Hot air and oil, at up to 14 bar and 110 °C, flow through this pipe from a compressor's discharge pipe to its separator tank, 2.5 m³/min of free air at 7.5 bar. The discharge pipe points straight up, is 38 mm outside and ends in a clamp coupling, which grips 31 mm to each side of its middle and allows a gap of 0 to 10 mm between the pipes. Measured from the coupling's middle and the pipe's axis, the tank's inlet lies 260 mm higher and faces the axis horizontally. The flange that meets it has its sealing face 145.9 mm from the axis and takes a 38 mm pipe, which stops 6 mm short of that face. One goes into each of 400 machines a year.

One bend is enough, since the two ends lie in one plane at a right angle. The pipe is S235 tube, 38 x 2 mm, bent cold, welded into its flange and powder-coated.

The bend has a centre-line radius of 76 mm, two diameters. Below it, 181.5 mm stay straight, far more than the coupling grips. Above it, 63.9 mm of straight pipe lead into the flange. The lower end stands 2.5 mm above the coupling's middle, so with the other pipe as far below it the gap is 5 mm and can take an error of 5 mm either way.

At 7.5 bar and 85 °C, the air fills about 6 litres a second. Through the 34 mm bore that is 6.6 m/s.

Bending thins the outer wall to about 1.6 mm. At 14 bar the hoop stress there is 1.4 x 17 / 1.6 = 15 MPa, so the wall is set by bending and welding, not by pressure.

The part in FreeCAD (millimetres):

```python
"""Riser tube.

The origin is the centre of its lower end, 2.5 mm above the coupling's middle;
z points up and x towards the tank's inlet.
"""

import math

import FreeCAD as App
import Part
from FreeCAD import Vector

AIREND_AT = (470, -110, 335)
CENTRES = 77
ROTOR_L = 175
INLET_GAP = 0.2
OUTLET_GAP = 0.1
MIDDLE = CENTRES / 2
HOUSING_L = ROTOR_L + INLET_GAP + OUTLET_GAP
PORT_Z = 40
TANK = (690, 200)
TANK_R = 110
TUBE_D = 38
TUBE_T = 2
TUBE_R = 76
TUBE_Z = 560
COUPLING_Z = 300
COUPLING_GAP = 5
FLANGE_T = 14
FLANGE_SOCKET = 8
TANK_PAD_OUT = 53
PORT_AT = (AIREND_AT[0] + HOUSING_L + PORT_Z, AIREND_AT[1] + MIDDLE)
TO_TANK = (TANK[0] - PORT_AT[0] - 2 * TUBE_R, TANK[1] - PORT_AT[1])
TUBE_RUN = math.hypot(*TO_TANK) - TANK_R - TANK_PAD_OUT - TUBE_R


def sweep_circle(path, radius):
    profile = Part.Wire(Part.makeCircle(radius))
    return path.makePipeShell([profile], True, False)


def pipe(path):
    outer = sweep_circle(path, TUBE_D / 2)
    inner = sweep_circle(path, TUBE_D / 2 - TUBE_T)
    return outer.cut(inner)


TUBE_INSET = FLANGE_T - FLANGE_SOCKET
RISER_L = TUBE_Z - TUBE_R - COUPLING_Z - COUPLING_GAP / 2

bend_start = Vector(0, 0, RISER_L)
bend_middle = Vector(
    TUBE_R * (1 - math.sqrt(0.5)), 0, RISER_L + TUBE_R * math.sqrt(0.5)
)
bend_end = Vector(TUBE_R, 0, RISER_L + TUBE_R)
tube_end = Vector(TUBE_R + TUBE_RUN - TUBE_INSET, 0, RISER_L + TUBE_R)

path = Part.Wire([
    Part.LineSegment(Vector(0, 0, 0), bend_start).toShape(),
    Part.Arc(bend_start, bend_middle, bend_end).toShape(),
    Part.LineSegment(bend_end, tube_end).toShape(),
])

result = pipe(path)
Part.show(result)
```
